A load port's door takes hold of a wafer pod's door with two suction cups. In the middle of each cup a pin enters a blind hole in the pod's door, lines it up, and feeds the cup with vacuum. Datum: the port door's front face, which the pod's door touches.

- Pod's hole: takes a pin 9 mm across that stands 11 mm proud. It is loose on the pin and open to the cup.
- Port door: 12 mm thick, with a round seat 3 mm deep for the cup and an M6 thread through the rest.
- Cup: silicone floor 1.25 mm thick with a 9.2 mm hole, to be clamped down to 1 mm.
- Vacuum, -80 kPa: from a hose barb with an M3 thread 3 mm long, at the door's back.
- Load: at worst the whole pod's 88 N across one pin's tip.
- Clean room, no coating that flakes.
- 240 a year.

Three jobs share one axis here: guiding the pod's door, clamping the cup and passing vacuum. One turned pin does all three.

- **Guide:** 9 mm across, 11 mm proud, with a 3 mm radius at the nose to find the hole.
- **Clamp:** a 14 mm flange presses on the cup's floor. A shoulder meets the seat when the gap under the flange is 1 mm, so the silicone is squeezed by 0.25 mm however hard the pin is tightened. The flange stays 0.2 mm below the door's face, clear of the pod.
- **Vacuum:** a 2.5 mm bore runs from the barb's thread to a 1.5 mm cross hole just in front of the face. From there air is drawn through the play round the pin.

The weakest place is the thread's relief, 4.6 mm across with the bore inside: 88 N × 16.5 mm / 8.7 mm³ = 167 MPa. Stainless steel 303 yields at about 240 MPa, and it turns easily. Passivated, it has no coating to shed.

The model, in build123d:

```python
"""Registration pin."""

from build123d import *

X = Vector(1, 0, 0)
Z = Vector(0, 0, 1)
HERE = Location()
ORIGIN = Vector(0, 0, 0)
CUT = Mode.SUBTRACT
PITCH = {3: 0.5, 4: 0.7, 5: 0.8, 6: 1, 8: 1.25, 10: 1.5, 12: 1.75, 16: 2}
RELIEF = 2.5


def point(place, p=ORIGIN):
    return (place * Pos(*p)).position


def heading(place, way):
    return point(place, way) - place.position


PORT_DOOR = (365, 307, 12)
CUP_SEAT = (50, 3)
DOOR_PIN = (9, 11)
FLUSH = 0.2
DOOR_PIN_M, PIN_FLANGE, PIN_BORE = 6, 14, 2.5
SMALL_BARB = (3, 3, 9, 4.5)  # thread, its length, reach, across flats
CUP_FLOOR = (1.25, 1)  # free, and squeezed under the pin's flange when its shoulder seats


def outline(corners, plane):
    """A sketch through corners (u, v) or (u, v, radius)."""
    with BuildSketch(plane) as sketch:
        Polygon(*[c[:2] for c in corners], align=None)
        for u, v, *radius in corners:
            if radius and radius[0]:
                fillet(sketch.vertices().sort_by_distance((u, v, 0))[0], radius[0])
    return sketch.sketch


def rods(points, way, d, length, mode=Mode.ADD):
    with Locations(*[Plane(p, z_dir=way).location for p in points]):
        Cylinder(d / 2, length, align=(Align.CENTER, Align.CENTER, Align.MIN), mode=mode)


def disc(d, span, mode=Mode.ADD):
    rods([Z * span[0]], Z, d, span[1] - span[0], mode)


def drill(points, way, d, depth):
    rods(points, way, d, depth, CUT)


def turned(corners, mode=Mode.ADD, at=HERE, angle=360):
    """Revolves corners (radius, z) about Z."""
    revolve(outline(corners, Plane(at * Plane.XZ.location)), Axis(at.position, heading(at, Z)), angle, mode=mode)


def threaded_end(m, tip, shoulder):
    """The outline of a turned thread: a chamfer at its tip, and a relief before the shoulder above it."""
    r, root = m / 2, m / 2 - 0.7 * PITCH[m]
    return [(root, tip), (r, tip + r - root), (r, shoulder - RELIEF), (root, shoulder - RELIEF), (root, shoulder)]


(d, proud), seat, end = DOOR_PIN, -CUP_SEAT[1], -PORT_DOOR[2]
with BuildPart() as pin:
    turned([(0, end), *threaded_end(DOOR_PIN_M, end, seat),
            (d / 2, seat), (d / 2, seat + CUP_FLOOR[1]), (PIN_FLANGE / 2, seat + CUP_FLOOR[1]), (PIN_FLANGE / 2, -FLUSH), (d / 2, -FLUSH), (d / 2, proud, 3), (0, proud)])
    disc(SMALL_BARB[0], (end, end + SMALL_BARB[1] + 2), CUT)
    disc(PIN_BORE, (end, 2), CUT)  # vacuum comes in from the barb and leaves into the cup
    drill([Vector(-d, 0, 1)], X, 1.5, 2 * d)

result = pin.part
```
